- Gathers the body heat of a person walking 3 m away onto a small two-element detector in a wall switch.
- Datum: the detector's element at x = y = z = 0, z into the room.
- View wanted: at least 100° across, and some way up and down. A walker must cross separate zones.
- Detector can: 8.2 across, top at z = 0.8.
- Housing: opening 24.4 x 14, between two guards that rise to z = 12.2 in the middle. Each guard is hollowed from behind for an end wall of the lens, out to y = ±8 and to a radius of 10.5 round the y axis. The wall around the opening has its rear face at z = 1.8, and there are 25.5 mm between the side walls behind it.
- Circuit board, live at mains, with its face at z = -4.3. No finger or probe may get past the lens, and a push on it must be carried by the board.
- Dry rooms, no sunlight outdoors; 200,000 a year.

Body heat is long-wave infrared, which glass and most plastics stop. Thin HDPE passes it and moulds well, so the lens is HDPE with a wall down to 0.4 mm.

The outside is a part-cylinder of about 11 mm radius round the detector, barrelled slightly in each of two rows. Every facet therefore lies at nearly the same distance. Each row has seven facets at 20° steps, looking 60° to either side, and the rows look about 10° up and down. That makes 14 zones to cross.

A plain convex facet would be thick in the middle and absorb the signal. Fresnel steps on the inside keep it thin, and leave the outside smooth to wipe. They are cut with diamond in the mould's core.

End walls and a 1 mm flange, 25.4 x 17.6 mm, close the opening from behind, so the lens cannot be pulled out. Two legs, 14 mm wide, stand on the board and carry a push.

The model, in FreeCAD:

```python
"""Lens. Two barrelled rows outside, Fresnel facets inside. End walls and a flange close the housing's bay; two legs stand on the board."""

import math

import FreeCAD as App
import Part
from FreeCAD import Vector

DRAFT = 0.6
WALL = 1.2
LENS_H = 14
LENS_R = 11
LENS_Z = 5.5
PANEL_Z = 8.5
LENS_T, FACETS, FACET_ANGLE, FACET_SAG = 0.4, 7, 20, 0.15  # least wall; the facets of a row look 60 degrees to either side
ZONES = (-0.25, -0.05, 0.1, 0.25, 0.4, 0.5, 0.6)  # how much each Fresnel zone thins outward: the rows look 10 degrees up and down
LENS_FLANGE = (PANEL_Z - WALL - LENS_Z - 1, PANEL_Z - WALL - LENS_Z)  # lies against the housing from behind
SENSOR_BOARD = (25.4, 43, 1.2)
SENSOR_BOARD_Z = 0
BOARD_TOP = SENSOR_BOARD_Z + SENSOR_BOARD[2]


def facets(y, r):
    """The room inside the lens at one height: a fan of convex facets, whose joints lie at the radius r."""
    angles = [math.radians(FACET_ANGLE * (k - FACETS / 2)) for k in range(FACETS + 1)]
    joints = [Vector(-r * math.sin(a), y, r * math.cos(a)) for a in angles]
    edges = []
    for start, stop in zip(joints, joints[1:]):
        middle = (start + stop) * 0.5
        inward = Vector(-middle.x, 0, -middle.z).normalize()
        edges.append(Part.Arc(start, middle + inward * FACET_SAG, stop).toShape())
    base = Part.makePolygon([joints[-1], Vector(-r, y, 0), Vector(r, y, 0), joints[0]])
    return Part.Wire(edges + base.Edges)


def drafted_block(length, width, height):
    """A block centred on the origin that stands on the XY plane and narrows upward by the draft."""
    inset = height * math.tan(math.radians(DRAFT))
    x, z = length / 2, width / 2
    wedge = Part.makeWedge(-x, 0, -z, -z + inset, -x + inset, x, height, z, z - inset, x - inset)
    return wedge.rotated(Vector(0, 0, 0), Vector(1, 0, 0), 90)


end, half, (under, top), w = LENS_R - 0.6, LENS_H / 2, LENS_FLANGE, SENSOR_BOARD[0]
barrel = Part.Arc(Vector(LENS_R - 0.25, 0, 0), Vector(LENS_R, half / 2, 0), Vector(end, half, 0))
points = barrel.discretize(len(ZONES) + 1)
rings = []
for a, b, thins in zip(points, points[1:], ZONES):
    rings += [(a.y + 0.04, a.x - LENS_T - max(thins, 0)), (b.y, b.x - LENS_T + min(thins, 0))]

sections = [facets(y, r) for y, r in [(-y, r) for y, r in reversed(rings)] + rings]
room = Part.makeLoft(sections, True, True).common(drafted_block(w, LENS_H - 0.1, LENS_R))

ends = Part.makePolygon([
    Vector(end, half, 0),
    Vector(end, half + 0.7, 0),
    Vector(0, half + 0.9, 0),
    Vector(0, -half - 0.9, 0),
    Vector(end, -half - 0.7, 0),
    Vector(end, -half, 0),
])
lower_barrel = Part.Arc(Vector(end, -half, 0), Vector(LENS_R, -half / 2, 0), Vector(LENS_R - 0.25, 0, 0))
profile = Part.Face(Part.Wire([barrel.toShape()] + ends.Edges + [lower_barrel.toShape()]))
depth = LENS_H + 3.6
shell = profile.revolve(Vector(0, 0, 0), Vector(0, -1, 0), 180).common(
    Part.makeBox(w, depth, LENS_R, Vector(-w / 2, -depth / 2, top))
)

flange = Part.makeBox(w, depth, top - under, Vector(-w / 2, -depth / 2, under))
corners = [e for e in flange.Edges if abs(e.tangentAt(e.FirstParameter).z) > 0.99]
flange = flange.makeFillet(1, corners)

leg = drafted_block(1, LENS_H, under - (BOARD_TOP - LENS_Z)).rotated(Vector(0, 0, 0), Vector(1, 0, 0), 180)
legs = [leg.translated(Vector(x, 0, under)) for x in (-(w - WALL) / 2, (w - WALL) / 2)]

result = shell.multiFuse([flange] + legs).cut(room)
Part.show(result)
```
